This part hangs in a food processor's bowl and carries a dicing cassette's other pieces. Heights are from the table it stands on when out, angles anticlockwise about the spindle. The bowl's ledge, at 47.5 mm, is 194 mm across inside and 201 outside, with lugs 6, 15 and 15 mm wide at 71, 150 and 270 degrees. Bowl ribs 6 mm wide reach in to radius 92 every 90 degrees from 0, and end at 27.5. The lid bears at 50.6. A 184 mm disc turns inside, its rim's foot at 36.7, on runners at radius 90.5 and in a 31 mm bush. A knife frame with a 92.8 x 61.6 mm border, 49 mm out at 270 degrees, presses down with 180 N. Steel latches at 27, 135, 207 and 315 degrees hook under it, pull up with up to 100 N, and must click at both ends of a 30 degree swing. Washing is at 70 °C; we need 30,000 a year.

Nearly everything meets this part, so it should be one moulding that pulls straight from a two-plate mould. I choose PP-GF30, with 2.5 mm walls and 1 degree of draft in general. The ribs and the collar have 0.6 degree, and the collar's wall thins to 1.35 mm at its foot.

A 200 mm lip lies on the ledge, with cuts that pass the lugs one way only. The skirt's notches are at least 6.2 mm wide and flare to 17 mm at the mouth, so they find the bowl's ribs. The deck's top is at 36 mm, 0.7 below the disc. Ribs 1.8 mm thick and 12.5 mm deep stiffen it, and a stepped window carries the knife frame's border on a ledge.

At each latch the skirt opens 30 mm wide, and a wall under the deck gives the latch an edge to hook under. Beside it stand a 9 mm pivot boss, two stops and a 2.5 mm thick finger that bends for the click. The central collar reaches the table and keeps cubes off the spindle.

The part in FreeCAD (millimetres):

```python
"""Carrier."""

import FreeCAD as App
import Part
from FreeCAD import Vector
from math import hypot, radians, sin, tan

DRAFT, RIB_DRAFT = 1, 0.6
LEAN = tan(radians(DRAFT))
WALL, RIB, PLAY, BLEND = 2.5, 1.8, 0.2, 0.7
LIP_R, LIP_Z, LIP_EDGE, CARRIER_TOP = 100, 47.5, 1, 50
SKIRT_R, SKIRT_Z, SKIRT_CORNER, DECK_Z = 96, 20, 2, 36
HEM_R, UNDER_DECK = SKIRT_R - (LIP_Z - SKIRT_Z) * LEAN, DECK_Z - WALL
WELL_FLOOR_R, WELL_DRAFT = 93, 3
WELL_R = WELL_FLOOR_R + (CARRIER_TOP - DECK_Z) * tan(radians(WELL_DRAFT))
BORE_R, BORE_Z, BORE_STEP, COLLAR_R = 15.5, 29, 0.5, 18  # the collar holds the bush, and keeps the dice off the spindle
RIB_ANGLES, RIB_Z = (0, 60, 120, 180), 21
BEAM_FROM, BEAM_TO, BEAM_Y = 6, 92, -15.8  # two more ribs carry the grid's inner side
KEY_ANGLES = (0, 90, 180, 270)  # notches for the bowl's ribs
KEY_W, KEY_H, KEY_R, KEY_BOX, KEY_MOUTH_W, KEY_LEAD = 6.5, 8.5, 91.5, 2, 17, 27
PAD_W, PAD_T, PAD_BEVEL = 31, 0.8, 45
LID_PAD_WIDTHS, LID_PAD_H, LID_PAD_RAMP = (27, 27, 27, 12), 0.6, 45
LIP_CUTS = ((71, 7), (150, 16), (270, 16))  # angle, width
GAP_W, GAP_R, GAP_WALL_Z, GAP_SHIFT = 30, 89, 25.5, 3
CELL = 10
KNIFE_T = 0.4
COLUMNS, ROWS = 8, 5
PITCH = CELL + KNIFE_T
GRID_L, GRID_W, GRID_CORNER, GRID_Y = COLUMNS * PITCH - KNIFE_T, ROWS * PITCH - KNIFE_T, 4.5, -49
BORDER = 5
BORDER_T = 1.5
SPIGOT, LEDGE_T = 3.8, 2  # under its border the frame is welded into the window
LUG_W, LUG_SPACING = 3, 27
RIM_IN_R = 84
RIM_TOP = 52
GLIDE_R = 90.5
STUD_ANGLES = (-14, 14)
STUD_HOLE = 2.2
BUSH_KEY = 2
LATCH_ANGLES = (27, 135, 207, 315)  # two opposite pairs, spread to pass the grid
LATCH_T = 1.2
LATCH_BEND = 1.2
FOOT_Z = 18
RISER_X = 86
STEP_TOP = 26
FOOT_TOP = FOOT_Z + LATCH_T
STEP_NOTCH = (-9, 10, 11.5)  # in the gap's wall: its start, its end, and the foot of its ramp
STEP_SEAT = STEP_TOP + 0.1  # so close that the step takes the lift before the foot twists; the foot gives if they touch
PIVOT = (74, 20)
BOSS_D = 9
SWING = 30
HEEL_L = 16
POST_W = 10
TOOTH_AT = 8
TOOTH_Z = 17.5
NOSE_ANGLE = 60
FINGER_R, FINGER_T, FINGER_ARC = 16.3, 2.5, 18.5  # the nose bends it 0.7 aside
SHUT_STOP_L, SHUT_STOP_Y = 12, -5.5  # shut, the riser meets the end of a rib
PIN_HOLE = 3.96

Z_AXIS = Vector(0, 0, 1)


def rounded_polygon(corners):
    """A face through corners (x, y) or (x, y, radius)."""
    points = [Vector(*corner[:2]) for corner in corners]
    bends = []
    for i, point in enumerate(points):
        radius = sum(corners[i][2:])
        if not radius:
            bends.append([point])
            continue
        back = (points[i - 1] - point).normalize()
        ahead = (points[(i + 1) % len(points)] - point).normalize()
        half = back.getAngle(ahead) / 2
        inward = (back + ahead).normalize()
        bends.append([point + back * (radius / tan(half)),
                      point + inward * (radius / sin(half) - radius),
                      point + ahead * (radius / tan(half))])
    edges = []
    for i, bend in enumerate(bends):
        edges.append(Part.makeLine(bends[i - 1][-1], bend[0]))
        if len(bend) > 1:
            edges.append(Part.Arc(*bend).toShape())
    return Part.Face(Part.Wire(edges))


def rounded_rect(length, width, radius):
    """A face centred on the origin."""
    x, y = length / 2, width / 2
    return rounded_polygon([(-x, -y, radius), (x, -y, radius), (x, y, radius), (-x, y, radius)])


def upright(corners):
    """A face through corners (x, z) or (x, z, radius)."""
    return rounded_polygon(corners).rotated(Vector(), Vector(1, 0, 0), 90)


def across(x, length, corners):
    """A prism along x through corners (y, z) or (y, z, radius)."""
    face = rounded_polygon(corners).rotated(Vector(), Vector(1, 1, 1), 120)
    return face.translated(Vector(x, 0, 0)).extrude(Vector(length, 0, 0))


def oblong(x, y, length, width):
    """Corners of a rectangle that starts at x and is centred on y."""
    return [(x, y - width / 2), (x + length, y - width / 2), (x + length, y + width / 2), (x, y + width / 2)]


def tapered(corners, start, end, draft):
    """A convex prism through corners (x, y), which narrows from height start to height end."""
    inset = abs(end - start) * tan(radians(draft))
    wide = [Vector(x, y, start) for x, y in corners]
    narrow = []
    for i, point in enumerate(wide):
        back = (wide[i - 1] - point).normalize()
        ahead = (wide[(i + 1) % len(wide)] - point).normalize()
        narrow.append(point + (back + ahead) * (inset / sin(back.getAngle(ahead))) + Vector(0, 0, end - start))
    outlines = [wide, narrow] + [[wide[i - 1], wide[i], narrow[i], narrow[i - 1]] for i in range(len(wide))]
    faces = [Part.Face(Part.makePolygon(outline + outline[:1])) for outline in outlines]
    return Part.Solid(Part.Shell(faces))


def ring(*section):
    """A section through corners (radius, height), revolved about z."""
    # The seam lies at -x, clear of the details that are shaped at +x
    return upright(section).revolve(Vector(), Z_AXIS, 360).rotated(Vector(), Z_AXIS, 180)


def around(body, angles, shift=0):
    """Copies of a body, turned about z."""
    return Part.makeCompound([body.rotated(Vector(), Z_AXIS, angle + shift) for angle in angles])


def grid_outline(grow):
    return rounded_rect(GRID_L + 2 * grow, GRID_W + 2 * grow, GRID_CORNER + grow)


def lid_pads():
    """Four low pads on the lip, on which the lid bears."""
    top = CARRIER_TOP + LID_PAD_H
    rim = ring((SKIRT_R, LIP_Z), (LIP_R, LIP_Z), (LIP_R, top, LIP_EDGE), (WELL_R, top), (WELL_R, CARRIER_TOP))
    run = LIP_EDGE / tan(radians(LID_PAD_RAMP))
    pads = []
    for angle, width in zip(KEY_ANGLES, LID_PAD_WIDTHS):
        pad = across(LIP_R / 2, LIP_R / 2 + 1,
                     [(-width / 2 - run, CARRIER_TOP - LIP_EDGE), (width / 2 + run, CARRIER_TOP - LIP_EDGE),
                      (width / 2 - run, CARRIER_TOP + LIP_EDGE), (-width / 2 + run, CARRIER_TOP + LIP_EDGE)])
        pads.append(rim.common(pad).rotated(Vector(), Z_AXIS, angle))
    return pads


def bowl_key():
    """A pad that centres the skirt in the bowl, with a box behind it; and the notch in both for a rib of the bowl."""
    run = WALL / tan(radians(PAD_BEVEL))
    pad = tapered([(SKIRT_R - WALL, -PAD_W / 2 - run), (SKIRT_R + WALL, -PAD_W / 2 + run),
                   (SKIRT_R + WALL, PAD_W / 2 - run), (SKIRT_R - WALL, PAD_W / 2 + run)],
                  LIP_Z, SKIRT_Z, DRAFT)
    pad = pad.common(ring((HEM_R - 1, SKIRT_Z), (HEM_R + PAD_T, SKIRT_Z), (SKIRT_R + PAD_T, LIP_Z), (SKIRT_R - 1, LIP_Z)))
    box = tapered(oblong(KEY_R - KEY_BOX, 0, HEM_R - KEY_R + KEY_BOX, KEY_W + 2 * KEY_BOX),
                  UNDER_DECK, SKIRT_Z, RIB_DRAFT)
    notch = across(KEY_R, LIP_R - KEY_R,
                   [(-KEY_MOUTH_W / 2, SKIRT_Z), (KEY_MOUTH_W / 2, SKIRT_Z),
                    (0, SKIRT_Z + KEY_MOUTH_W / 2 * tan(radians(KEY_LEAD)))])
    for reach, top in ((LIP_R, SKIRT_Z + KEY_H), (WELL_R, UNDER_DECK)):
        notch = notch.fuse(tapered(oblong(KEY_R, 0, reach - KEY_R, KEY_W), SKIRT_Z, top, RIB_DRAFT))
    return pad.fuse(box), notch


def latch_gap():
    """The wall that closes a gap in the skirt under the deck, and the gap."""
    wall = tapered(oblong(GAP_R - GAP_W / 2, 0, GAP_W, GAP_W + 4), UNDER_DECK, GAP_WALL_Z, DRAFT)
    wall = wall.common(ring((GAP_R - WALL, DECK_Z), (GAP_R - WALL + 0.2, SKIRT_Z), (HEM_R - 1, SKIRT_Z), (HEM_R - 1, DECK_Z)))
    side = [(GAP_W, 0, 0), (GAP_W, SKIRT_Z, 0), (GAP_W / 2 + 0.3, SKIRT_Z, SKIRT_CORNER), (GAP_W / 2, LIP_Z, 0), (GAP_W / 2, RIM_TOP, 0)]
    gap = across(RIM_IN_R, GAP_W, side + [(-y, z, radius) for y, z, radius in side[::-1]])
    gap = gap.cut(ring((0, 0), (GAP_R - DECK_Z * LEAN, 0), (GAP_R, DECK_Z), (0, DECK_Z)))
    return wall, gap


def latch_finger():
    """The detent finger, a drafted bar bent about the pivot, with round ends."""
    root, tip = FINGER_T / 2, FINGER_T / 2 - (UNDER_DECK - TOOTH_Z) * LEAN
    bar = upright([(FINGER_R - root, UNDER_DECK), (FINGER_R + root, UNDER_DECK),
                   (FINGER_R + tip, TOOTH_Z), (FINGER_R - tip, TOOTH_Z)]).revolve(Vector(), Z_AXIS, FINGER_ARC)
    end = Part.makeCone(tip, root, UNDER_DECK - TOOTH_Z, Vector(FINGER_R, 0, TOOTH_Z), Z_AXIS, 180)
    finger = bar.fuse(end.mirror(Vector(), Vector(0, 1, 0))).fuse(end.rotated(Vector(), Z_AXIS, FINGER_ARC))
    return finger.rotated(Vector(), Z_AXIS, NOSE_ANGLE + SWING / 2 - FINGER_ARC / 2)


def latch_seat():
    """The pivot boss, the detent finger and the two stops; and the pin's hole, and the notch in which the latch's step hooks under the wall."""
    heel = tapered(oblong(-HEEL_L, 0.1 - RIB / 2, HEEL_L, RIB), UNDER_DECK, TOOTH_Z, RIB_DRAFT)
    post = tapered(oblong(-HEEL_L, 0.1 - POST_W / 2, WALL, POST_W), UNDER_DECK, TOOTH_Z, RIB_DRAFT)
    foot_room = Part.makeBox(2 * TOOTH_AT, 3 * HEEL_L, FOOT_TOP - TOOTH_Z,
                             Vector(-TOOTH_AT, -1.5 * HEEL_L, TOOTH_Z))
    boss = Part.makeCone(BOSS_D / 2 - (UNDER_DECK - FOOT_TOP) * LEAN, BOSS_D / 2, UNDER_DECK - FOOT_TOP,
                         Vector(0, 0, FOOT_TOP))
    shut_stop = tapered(oblong(GAP_R - 1 - SHUT_STOP_L, SHUT_STOP_Y, SHUT_STOP_L, WALL),
                        UNDER_DECK, FOOT_TOP + LATCH_BEND, RIB_DRAFT)
    seat = heel.fuse(post).rotated(Vector(), Z_AXIS, SWING).cut(foot_room)
    seat = seat.fuse(boss).fuse(latch_finger()).translated(Vector(*PIVOT, 0)).fuse(shut_stop)

    start, end, ramp = STEP_NOTCH
    front = RISER_X - LATCH_T - 0.05
    back, lean = front + 2 * WALL, STEP_TOP * tan(radians(RIB_DRAFT))
    drafted = upright([(front - lean, 0), (back, 0), (back, 2 * STEP_TOP), (front + lean, 2 * STEP_TOP)])
    drafted = drafted.translated(Vector(0, -2 * ramp, 0)).extrude(Vector(0, 4 * ramp, 0))
    room = across(front - WALL, 4 * WALL,
                  [(start, FOOT_Z), (start, STEP_SEAT), (end, STEP_SEAT), (ramp, GAP_WALL_Z), (ramp, FOOT_Z)])
    room = room.common(drafted)
    pin_hole = Part.makeCylinder(PIN_HOLE / 2, UNDER_DECK - FOOT_TOP, Vector(*PIVOT, FOOT_TOP))
    return seat, room.fuse(pin_hole)


def window_rim():
    """A low drafted rim with round corners."""
    grow, height = BORDER + RIB, BORDER_T + LEDGE_T - WALL
    radius, bottom = GRID_CORNER + grow, UNDER_DECK - height
    rim = tapered(oblong(-GRID_L / 2 - grow, 0, GRID_L + 2 * grow, GRID_W + 2 * grow), UNDER_DECK, bottom, DRAFT)
    square = Part.makeBox(radius, radius, height)
    quarter = Part.makeCone(radius - height * LEAN, radius, height, Vector(), Z_AXIS, 90)
    x, y = GRID_L / 2 - GRID_CORNER, GRID_W / 2 - GRID_CORNER
    for angle, center in ((0, Vector(x, y, bottom)), (90, Vector(-x, y, bottom)),
                          (180, Vector(-x, -y, bottom)), (270, Vector(x, -y, bottom))):
        rim = rim.cut(square.rotated(Vector(), Z_AXIS, angle).translated(center))
        rim = rim.fuse(quarter.rotated(Vector(), Z_AXIS, angle).translated(center))
    return rim.removeSplitter().translated(Vector(0, GRID_Y, 0))


carrier = ring((LIP_R, LIP_Z), (LIP_R, CARRIER_TOP, LIP_EDGE), (WELL_R, CARRIER_TOP), (WELL_FLOOR_R, DECK_Z, BLEND),  # lip and well
               (BORE_R + 0.1, DECK_Z, 0.3), (BORE_R, BORE_Z), (BORE_R + BORE_STEP, BORE_Z), (BORE_R + BORE_STEP + 0.3, 0),  # bore
               (COLLAR_R - 0.35, 0, BLEND), (COLLAR_R, UNDER_DECK, BLEND),  # collar
               (HEM_R - WALL - 0.2, UNDER_DECK, BLEND), (HEM_R - WALL, SKIRT_Z), (HEM_R, SKIRT_Z), (SKIRT_R, LIP_Z))  # skirt
carrier = carrier.fuse(lid_pads())
for (body, hollow), shift in ((latch_gap(), GAP_SHIFT), (latch_seat(), 0)):
    carrier = carrier.fuse(around(body, LATCH_ANGLES, shift)).cut(around(hollow, LATCH_ANGLES, shift))

# Ribs under the deck, and a low rim round the window, below which the frame hangs free for washing
rib = tapered(oblong(COLLAR_R - 1, 0, WELL_R - COLLAR_R + 1, RIB), UNDER_DECK, RIB_Z, RIB_DRAFT)
beams = [tapered(oblong(x, BEAM_Y, BEAM_TO - BEAM_FROM, RIB), UNDER_DECK, RIB_Z, RIB_DRAFT)
         for x in (BEAM_FROM, -BEAM_TO)]
carrier = carrier.fuse(around(rib, RIB_ANGLES)).fuse(beams).fuse(window_rim())

# Holes for the glides' studs, and a notch for the bush's key
stud_hole = Part.makeCylinder(STUD_HOLE / 2, WALL, Vector(GLIDE_R, 0, UNDER_DECK))
notch_w = BUSH_KEY + PLAY
bush_notch = Part.makeBox(notch_w, notch_w, notch_w, Vector(-notch_w / 2, BORE_R - notch_w / 2, DECK_Z - notch_w))
carrier = carrier.cut(around(around(stud_hole, STUD_ANGLES), KEY_ANGLES)).cut(bush_notch)
pad, notch = bowl_key()
carrier = carrier.fuse(around(pad, KEY_ANGLES)).cut(around(notch, KEY_ANGLES))

# The window, with a ledge for the grid frame
ledge = Vector(0, GRID_Y, DECK_Z - BORDER_T)
border = grid_outline(BORDER + PLAY).extrude(Vector(0, 0, BORDER_T))
lug = rounded_rect(LUG_W + 2 * PLAY, LUG_W + 2 * PLAY, BLEND + PLAY).extrude(Vector(0, 0, BORDER_T))
lugs = [lug.translated(Vector(x, GRID_W / 2 + BORDER, 0)) for x in (-LUG_SPACING / 2, LUG_SPACING / 2)]
scar_room = rounded_rect(2, 5, BLEND).extrude(Vector(0, 0, BORDER_T))  # room for the frame's gate scar
scar_room = scar_room.translated(Vector(-GRID_L / 2 - BORDER, 0, 0))
window = grid_outline(SPIGOT).extrude(Vector(0, 0, -LEDGE_T))
carrier = carrier.cut(border.fuse(lugs + [scar_room]).translated(ledge)).cut(window.translated(ledge))

# Cuts in the lip let the cassette into the bowl one way only, with the grid under the feed tube
for angle, width in LIP_CUTS:
    core = Part.makeCylinder(SKIRT_R + PAD_T * (angle in KEY_ANGLES), RIM_TOP - LIP_Z, Vector(0, 0, LIP_Z))
    lip_cut = Part.makeBox(4 * WALL, width, RIM_TOP - LIP_Z, Vector(LIP_R - 2 * WALL, -width / 2, LIP_Z)).cut(core)
    carrier = carrier.cut(lip_cut.rotated(Vector(), Z_AXIS, angle))
carrier = carrier.removeSplitter()
lip_ends = [edge for edge in carrier.Edges
            if hypot(edge.CenterOfMass.x, edge.CenterOfMass.y) > LIP_R - 1 and abs(edge.CenterOfMass.y) > 1
            and isinstance(edge.Curve, Part.Line) and abs(edge.Curve.Direction.z) > 0.99999]
carrier = carrier.makeFillet(BLEND, lip_ends)

result = carrier
Part.show(result)
```
